- Closes the rear end of a low warehouse robot between its bumper and its upper shell, and carries lights and controls.
- Datum: floor under the robot's centre, x to the rear, z up.
- Body outline: 890 x 698, corner radius 235 about (210, ±114). Above z 46 the walls lean in 1.5°.
- Chassis rim: outer face 3 inside the body outline, top at z 46, with M4 threads at (427, ±160) and (294, ±323). Steel sleeves round the screws, 5.5 across and 3 long.
- Two posts at (400, ±200), tops at z 177.5, M6. On each stands a steel sleeve, 8 across and 3.5 long, held down by an upper post.
- Shell edge above: z 234 to 237; at each side it falls through (x 320, z 189) to (x 275, z 49).
- Charging block: 100 x 40, centred at y 0, z 81, reaching x 441.
- On the corner at negative y, at z 151: a 22 mm stop button at 31° from x, and 16 mm switches at 43.5° and 53.5°.
- A light behind each corner, at 39° and z 212.
- The rubber bumper, 24 high, is bonded on at z 21 to 45. It ends at x 210 on each side; at negative y its lead enters the rim at x 222, in a grommet that reaches x 234.
- People strike the stop button hard. Indoors, 5 to 40 °C.
- 1,000 a year.

One skin has to hold lights, switches and bumper, and 1,000 a year pays for a mould, so it is injection moulded in ABS with 3 mm walls.

The mould opens along x. The side tails end at x 236, where the wall still stands about 6° off the pull. The light windows and the charging window widen outward for the same reason. The charging window leaves at least 0.5 mm round the block.

Four level feet screw onto the rim. Two tabs lie round the sleeves on the posts, so that a blow on the stop button goes into them and not through the wall alone. Feet and tabs grow from the wall along the pull and need no slides. The feet are 2.3 mm thick at their screws, which keeps their roots thinner than the wall and sink marks down, though at up to 2.9 mm the roots may still leave a slight one just above the bumper. On sleeves 3 mm long they would sit 0.7 mm loose, so the chassis' designer is asked for sleeves 2.3 mm long. The screws' heads can then press the feet down by 0.36 mm, and bend them onto the rim across the 0.34 mm that the draft leaves under them at the screws. The tabs can keep their 1.1 mm of play, as they only take the blow sideways.

The corner panels are sunk 9 mm, which puts the small switches below the skin while the stop button's head still stands out. Switch and screw holes point aslant or across the pull, so they are drilled afterwards in a jig.

CAD program (CadQuery, mm):

```python
"""Rear fascia. x points to the robot's rear. The hatch, the socket and the scanner belong to the front fascia, and are left out."""

import math
import cadquery as cq

HALF_L, HALF_W, CORNER_R = 445, 349, 235
CORNER_X, CORNER_Y = HALF_L - CORNER_R, HALF_W - CORNER_R
DECK_Z = 46
TOP_Z = 295
LEAN = 1.5  # the walls lean in above the deck
CREASE_Z = 253
SHELL_WALL, PANEL_WALL, SEAM = 3.5, 3, 0.6
COVE_R = 1.5
LEDGE_R = 0.8
SKIRT_Z = 49
SKIRT_EDGE = [(275, SKIRT_Z), (320, 189), (341, 219), (378, 234), (460, 237)]  # x, z: a slant, a curve through three points, the top
POST_X, POST_Y, POST_L = 400, 200, 200
POST_TOP_L = 65
SHELL_SLEEVE, FASCIA_SLEEVE, SLEEVE_PLAY = 8, 5.5, 0.2  # steel sleeves take the screws' preload off the plastic
FASCIA_Z, FASCIA_TAIL_X = 22, 236  # the tails back the bumper to 26 short of its ends, clear of its lead
CORNER_POST_L = POST_L - POST_TOP_L - SHELL_WALL
FOOT_PLACES, FOOT_REACH, TAB_REACH = ((222, 12), (225, 68)), 6, 8  # the fascia's feet (radius, angle), screwed onto the rim from inside, and its tabs on the posts
PANEL_Z0, PANEL_Z1, PANEL_Y, PANEL_DEPTH, PANEL_BEVEL = 114, 180, 193, 9, 6  # the recessed corner panels
PANEL_X0, PANEL_X1, PANEL_FRONT_R, PANEL_REAR_R = 324, 340, 7, 2
LENS_REAR = [(337, 203), (352, 217), (374, 226), (450, 229)]  # x, z: a curve through three points, then the top
LENS_FRONT = [(188, 232), (197, 207), (221, 194), (330, 204)]  # y, z: a curve through three points, then the bottom
STOP_ANGLE = 31
BUTTON_ANGLES = (43.5, 53.5)
BUTTON_Z = 151
STOP_HOLE, BUTTON_HOLE = 22.3, 16.2  # IEC 60947-5-1 panel holes
EYE_W, EYE_H, EYE_Z, EYE_X = 116, 52, 81, 439  # the recess round the charging window
HOOD_X = 427
CONTACT_W, CONTACT_H = 100, 40
SIDES = (1, -1)  # +y, -y


def sin(a):
    return math.sin(math.radians(a))


def cos(a):
    return math.cos(math.radians(a))


def tan(a):
    return math.tan(math.radians(a))


def polar(r, angle):
    return r * cos(angle), r * sin(angle)


def revolved(outline):
    """A solid of revolution about z, from its half section (r, z)."""
    return cq.Workplane("XZ").polyline(outline).close().revolve(360, (0, 0, 0), (0, 1, 0))


def cut_rounded(body, tools, radius):
    """The body less the tools, with the edges that the cut leaves rounded."""
    rest = body
    old_edges = body.edges().vals()
    for tool in tools:
        rest = rest.cut(tool)
        old_edges = old_edges + tool.edges().vals()
    old = cq.Compound.makeCompound(old_edges)

    def is_new(edge):
        return cq.Vertex.makeVertex(*edge.positionAt(0.5).toTuple()).distance(old) > 0.001

    return rest.edges().filter(is_new).fillet(radius)


def wall_r(z, inset=0):
    """The corner radius of the skin at height z."""
    return CORNER_R - inset - max(z - DECK_Z, 0) * tan(LEAN)


def on_corner(angle, z, inset=0, side=1):
    """A place on a corner at +x, with its z axis out of the wall."""
    lean = LEAN if z > DECK_Z else 0
    x, y = polar(wall_r(z, inset), angle)
    out = (cos(angle) * cos(lean), side * sin(angle) * cos(lean), sin(lean))
    return cq.Plane((CORNER_X + x, side * (CORNER_Y + y), z), normal=out)


def plan(inset):
    return cq.Sketch().rect(2 * (HALF_L - inset), 2 * (HALF_W - inset)).vertices().fillet(CORNER_R - inset)


def walls(inset):
    base = cq.Workplane("XY", origin=(0, 0, DECK_Z)).placeSketch(plan(inset))
    return base.extrude(TOP_Z + 10 - DECK_Z, taper=LEAN).union(base.extrude(-DECK_Z))


def side_cut(outline):
    """A side view's outline (x, z), run right across the robot."""
    return outline.extrude(HALF_W + 10, both=True)


def front_cut(outline, x0, x1, draft):
    """A front view's outline (y, z) at x1, run to x0. It narrows by the draft toward the robot's middle, and widens away from it."""
    start = outline.val()
    end = start.offset2D((x0 - x1) * tan(draft), "intersection")[0]
    return cq.Workplane(obj=cq.Solid.makeLoft([start.translate(cq.Vector(x1, 0, 0)), end.translate(cq.Vector(x0, 0, 0))]))


def fascia_zone(inset):
    """What the shell's skirt leaves open at one end."""
    (x0, z0), (x1, z1) = SKIRT_EDGE[:2]
    foot = (x0 - (z0 - FASCIA_Z) * (x1 - x0) / (z1 - z0), FASCIA_Z + 2)
    zone = (
        cq.Workplane("XZ")
        .moveTo(*foot)
        .lineTo(*SKIRT_EDGE[1])
        .threePointArc(*SKIRT_EDGE[2:4])
        .lineTo(*SKIRT_EDGE[4])
        .lineTo(SKIRT_EDGE[-1][0], FASCIA_Z - 0.4)  # the lower edge falls toward the nose, for draft
        .close()
        .offset2D(-inset, "intersection")
    )
    return side_cut(zone)


def fascia_tails():
    """The two strips that run on under the skirt."""
    start = SKIRT_EDGE[0][0] + 10
    tail = [(FASCIA_TAIL_X, FASCIA_Z + 4), (start, FASCIA_Z + 3), (start, SKIRT_Z - 2), (FASCIA_TAIL_X, SKIRT_Z - 3.2)]
    return side_cut(cq.Workplane("XZ").polyline(tail).close())


def panel_section(grown):
    """The recess in a plane through its corner's axis (r, z): a floor between two bevels, which run on out of the wall."""
    slope = PANEL_BEVEL / PANEL_DEPTH
    spread = grown * (math.hypot(1, slope) - slope)
    low, high = PANEL_Z0 + PANEL_BEVEL - spread, PANEL_Z1 - PANEL_BEVEL + spread
    floor = [(wall_r(z, PANEL_DEPTH + grown), z) for z in (low, high)]
    return floor + [(HALF_W, z + way * slope * (HALF_W - r)) for (r, z), way in zip(floor[::-1], SIDES)]


def panel_pocket(grown):
    """The recess of a corner panel: its end toward the middle runs along x and its end toward the side along y, so that it leaves the mould."""
    slant = (PANEL_X1 - PANEL_X0) / (PANEL_Z1 - PANEL_Z0)
    low, high = PANEL_Z0 - 20, PANEL_Z1 + 20
    front = cq.Workplane("YZ").moveTo(PANEL_Y - grown, 0).rect(HALF_W, TOP_Z, centered=False)
    side = [(HALF_L, low), (HALF_L, high)] + [(PANEL_X0 - grown + (z - PANEL_Z0) * slant, z) for z in (high, low)]
    pocket = (
        front_cut(front, PANEL_X0 - 20, HALF_L - 5, 1)
        .intersect(side_cut(cq.Workplane("XZ").polyline(side).close()))
        .intersect(revolved(panel_section(grown)).translate((CORNER_X, CORNER_Y, 0)))
        .intersect(walls(-PANEL_WALL))
    )
    pocket = pocket.edges().sort(lambda e: e.Length())[:4].sort(lambda e: e.Center().x)[2:].fillet(PANEL_FRONT_R + grown)
    pocket = pocket.faces("<X").edges().sort(lambda e: e.Length())[:2].fillet(PANEL_REAR_R + grown)
    pocket = pocket.faces().sort(lambda f: f.Area())[-2].edges().fillet(COVE_R + grown)  # round the floor
    return pocket.mirror("XZ", union=True)


def lens_zone():
    """The leaf shape of the light on the corner at +x and +y."""
    side = (
        cq.Workplane("XZ")
        .moveTo(*LENS_REAR[0])
        .threePointArc(*LENS_REAR[1:3])
        .lineTo(*LENS_REAR[3])
        .lineTo(LENS_REAR[-1][0], PANEL_Z1)
        .lineTo(LENS_REAR[0][0], PANEL_Z1)
        .close()
    )
    front = (
        cq.Workplane("YZ")
        .moveTo(*LENS_FRONT[0])
        .threePointArc(*LENS_FRONT[1:3])
        .lineTo(*LENS_FRONT[3])
        .lineTo(LENS_FRONT[-1][0], LENS_FRONT[0][1])
        .close()
    )
    return front_cut(front, LENS_REAR[0][0] - 5, HALF_L - 10, 1).intersect(side_cut(side))


def pocket_in_front(y, z, w, h, r, floor_x, grown=0, draft=2):
    outline = cq.Workplane("YZ").moveTo(y, z).rect(w - 2 * r, h - 2 * r).offset2D(r + grown)
    return front_cut(outline, HALF_L + 2, floor_x - grown, draft)


def recess_in_front(y, z, w, h, r, floor_x, grown):
    """A shallow pocket whose floor runs round into its walls."""
    return pocket_in_front(y, z, w, h, r, floor_x, grown).faces("<X").edges().fillet(COVE_R + grown / 3)


FASCIA_FEET = [(CORNER_X + r * cos(angle), side * (CORNER_Y + r * sin(angle))) for r, angle in FOOT_PLACES for side in SIDES]
FASCIA_TABS = [(POST_X, side * POST_Y) for side in SIDES]
FOOT_MIDDLE, TAB_MIDDLE = DECK_Z + PANEL_WALL / 2, DECK_Z + CORNER_POST_L + SHELL_WALL / 2


def fascia_ledges():
    """The feet and tabs: level ledges that grow out of the wall along the pull, and thin by their draft."""
    ledges = cq.Workplane()
    for points, z, reach in ((FASCIA_FEET, FOOT_MIDDLE, FOOT_REACH), (FASCIA_TABS, TAB_MIDDLE, TAB_REACH)):
        for x, y in points:
            outline = cq.Workplane("YZ").moveTo(y + math.copysign(reach, y), z).rect(4 * reach, PANEL_WALL - 0.8)
            ledges = ledges.union(front_cut(outline, x - reach + 45, x - reach, 0.6))
    return ledges.edges().fillet(LEDGE_R)


def fascia_holes():
    """What is drilled after moulding: each hole from the face at its place."""
    holes = [(cq.Plane((*p, FOOT_MIDDLE - PANEL_WALL / 2)), FASCIA_SLEEVE + SLEEVE_PLAY) for p in FASCIA_FEET]
    holes += [(cq.Plane((*p, TAB_MIDDLE + PANEL_WALL / 2)), SHELL_SLEEVE + SLEEVE_PLAY) for p in FASCIA_TABS]
    holes += [(on_corner(STOP_ANGLE, BUTTON_Z, PANEL_DEPTH, -1), STOP_HOLE)]
    return holes + [(on_corner(angle, BUTTON_Z, PANEL_DEPTH, -1), BUTTON_HOLE) for angle in BUTTON_ANGLES]


def fascia_pockets(grown):
    return [panel_pocket(grown), recess_in_front(0, EYE_Z, EYE_W, EYE_H, 4, EYE_X, grown)]


def fascia_windows():
    """What the mould's cavity forms: the windows, which widen outward."""
    lens = lens_zone()
    return [lens, lens.mirror("XZ"), pocket_in_front(0, EYE_Z, CONTACT_W + 1, CONTACT_H + 1, 4, HOOD_X)]


def fascia_inside():
    """The plain room within the fascias' walls."""
    sections = [plan(CORNER_R - wall_r(z, PANEL_WALL)).moved(cq.Location((0, 0, z))) for z in (DECK_Z, CREASE_Z, TOP_Z + 10)]
    room = cq.Workplane("XY").placeSketch(*sections).loft()
    return room.union(cq.Workplane("XY").placeSketch(plan(PANEL_WALL)).extrude(DECK_Z))


def fascia_room():
    """The room behind a fascia."""
    return cut_rounded(cut_rounded(fascia_inside(), fascia_pockets(PANEL_WALL), COVE_R), [fascia_ledges()], LEDGE_R)


drilled = True

panel = walls(0).intersect(fascia_zone(SEAM).union(fascia_tails())).cut(fascia_room())
for tool in fascia_pockets(0) + fascia_windows():
    panel = panel.cut(tool)
if drilled:
    for place, d in fascia_holes():
        panel = panel.cut(cq.Workplane(place).circle(d / 2).extrude(2 * PANEL_WALL, both=True))

result = panel
```
